- Tray for a drone's electronics, drawn out of a dry tube of 86.4 mm bore. Two a year.
- Datum: tube axis, stations from the tube's front. Top face 4 mm below the axis.
- End discs at stations 51 to 54 and 458 to 461, each with two slots 14.15 x 3.15 mm, 16 mm either side.
- Two rails below, 3 thick and 9 deep, 34 mm either side, with 20 x 3 mm tabs at 96, 256 and 416.
- Fan plate: one such tab, crosswise at 198.5.
- Circuit board: M3 at 330 ± 25.5, 24.5 mm either side.
- On top at 118: speed controller, 72 x 50 x 28. Below at 236: battery, 88 x 34 x 17. Straps 3.6 mm wide hold both.
- Leads cross the deck near 176, 290 and 368.
- 0.56 kg in all, at 11.7 g.

Everything here is flat, slotted and light, and two decks a year need no tooling. Laser-cut birch plywood, 3 mm thick, fits the 3.15 mm slots, does not conduct, and takes glue and tape. Varnish keeps damp out.

The deck is 78 mm wide. At its height the bore leaves over 3 mm beside each edge. Two tabs at each end enter the discs, and slots take the rails and the fan plate.

Three windows pass the leads: 58 mm wide at station 176, and 50 mm at 290 and 368. They weaken the deck, so the rails must carry it there. At 11.7 g the load is 64 N. Spread evenly, it puts about 16 MPa into deck and rails together at the middle window, which birch plywood bears.

Slots of 4.6 x 2.4 mm let the straps go round the controller and the battery. Four 3.4 mm holes hold the board.

CAD program (CadQuery, mm):

```python
"""Sled deck. X is the station, Y runs to the right, Z up from the underside, which lies 7 mm below the tube's axis."""

import cadquery as cq

CLEAR = {2: 2.2, 3: 3.4, 4: 4.5}
FIREWALL_PLATE = 21
PLY = 3
STANDOFF_LENGTH = 30
SLED_AT, SLED_LENGTH = FIREWALL_PLATE + STANDOFF_LENGTH, 410
SLED_MIDDLE = SLED_AT + SLED_LENGTH / 2
DECK_WIDTH = 78
DECK_TAB, DECK_TAB_X, TAB_PLAY = 14, 16, 0.15
RAIL_X = 34
RAIL_TAB = 20
RAIL_TABS = (-160, 0, 160)
DECK_SLOTS = ((176, 26, 58), (290, 16, 50), (368, 12, 50))  # station, length, width
TIE_WIDTH = 3.6
ESC_AT, ESC = 118, (72, 50, 28)
FAN_AT = 200
CELL_AT, CELL = 236, (88, 34, 17)
BOARD_AT = 330
BOARD = (60, 58, 1.6)
BOARD_HOLE_INSET = 4.5
BOARD_HOLES = [(i * (BOARD[0] / 2 - BOARD_HOLE_INSET), j * (BOARD[1] / 2 - BOARD_HOLE_INSET)) for i in (-1, 1) for j in (-1, 1)]

deck = (
    cq.Workplane("XY")
    .pushPoints([(SLED_MIDDLE, 0)])
    .rect(SLED_LENGTH - 2 * PLY, DECK_WIDTH)
    .extrude(PLY)
    .pushPoints([(SLED_MIDDLE, side * DECK_TAB_X) for side in (-1, 1)])
    .rect(SLED_LENGTH, DECK_TAB)
    .extrude(PLY)
    .pushPoints([(SLED_MIDDLE + along, side * RAIL_X) for along in RAIL_TABS for side in (-1, 1)])
    .rect(RAIL_TAB + TAB_PLAY, PLY + TAB_PLAY)
    .cutBlind(PLY)
)

for station, length, width in DECK_SLOTS:
    slot = (
        cq.Workplane("XY")
        .box(length, width, PLY, centered=(True, True, False))
        .edges("|Z")
        .fillet(4)
        .translate((station, 0, 0))
    )
    deck = deck.cut(slot)

for station, (_, width, _) in ((ESC_AT + ESC[0] / 2 - 6, ESC), (CELL_AT - 12, CELL)):
    deck = (
        deck.pushPoints([(station, side * (width + 2.4) / 2) for side in (-1, 1)])
        .rect(TIE_WIDTH + 1, 2.4)
        .cutBlind(PLY)
    )

deck = (
    deck.pushPoints([(FAN_AT - PLY / 2, 0)])
    .rect(PLY + TAB_PLAY, RAIL_TAB + TAB_PLAY)
    .cutBlind(PLY)
    .pushPoints([(BOARD_AT + x, y) for x, y in BOARD_HOLES])
    .circle(CLEAR[3] / 2)
    .cutBlind(PLY)
)

result = deck
```
